Behind a 600 mm fan, fingers must be kept from the blades while air flows in freely. The guard's skeleton exists; this piece fills it.

- Skeleton, all steel and centred on the fan: a rim hoop of 6.35 mm wire at 292 mm radius, a small hoop at 49 mm radius, and 5 mm spokes. Eight spokes start at 46 mm radius and sixteen more, between them, at 95; all end at 295.
- Blades turn 60 mm or more away. Slots of up to 8 mm are allowed at that distance.
- A finger pushes with 30 N anywhere.
- Wet air with soot. One guard per machine, 60 machines a year.

Concentric hoops at this spacing would mean more than twenty rings, each cut, closed and placed by hand. One spiral does the same with two wire ends. Its pitch is 10.5 mm in 3 mm wire, so the slots are 7.5 mm and 71% of the area between the spokes stays open, or 64% once the spokes are counted.

The longest span is at the rim: 2π x 292 / 24 = 76 mm. With both ends welded, 30 N bends the wire most at a third of the span: 30 x 76 x 4 / 27 / 2.65 = 127 MPa, which S235 bears without a lasting bend. Thinner wire would let more air in but spread more easily.

The spiral is made of 47 half circles about two centres 5.25 mm apart. The bender holds one radius for each half turn, and the joints stay smooth. It starts at 47 mm and ends at 293.75 mm radius, over the rim. It takes about 25 m of wire, is resistance welded at the spokes, and is powder coated with the guard.

CAD program (CadQuery, mm):

```python
"""Guard spiral."""

import cadquery as cq

SPIRAL_WIRE, SPIRAL_PITCH, SPIRAL_FROM, SPIRAL_HALF_TURNS = 3, 10.5, 47, 47
SPIRAL_RADII = [SPIRAL_FROM + SPIRAL_PITCH * (k + 0.5) / 2 for k in range(SPIRAL_HALF_TURNS)]


def make_guard_spiral():
    """Half circles about two centres; it starts on +x and runs anticlockwise."""
    path = cq.Workplane("XY").moveTo(SPIRAL_FROM, 0)
    for k, radius in enumerate(SPIRAL_RADII):
        side = -1 if k % 2 else 1
        centre = -side * SPIRAL_PITCH / 4
        path = path.threePointArc((centre, side * radius), (centre - side * radius, 0))
    return (
        cq.Workplane("XZ")
        .center(SPIRAL_FROM, 0)
        .circle(SPIRAL_WIRE / 2)
        .sweep(path)
    )


result = make_guard_spiral()
```
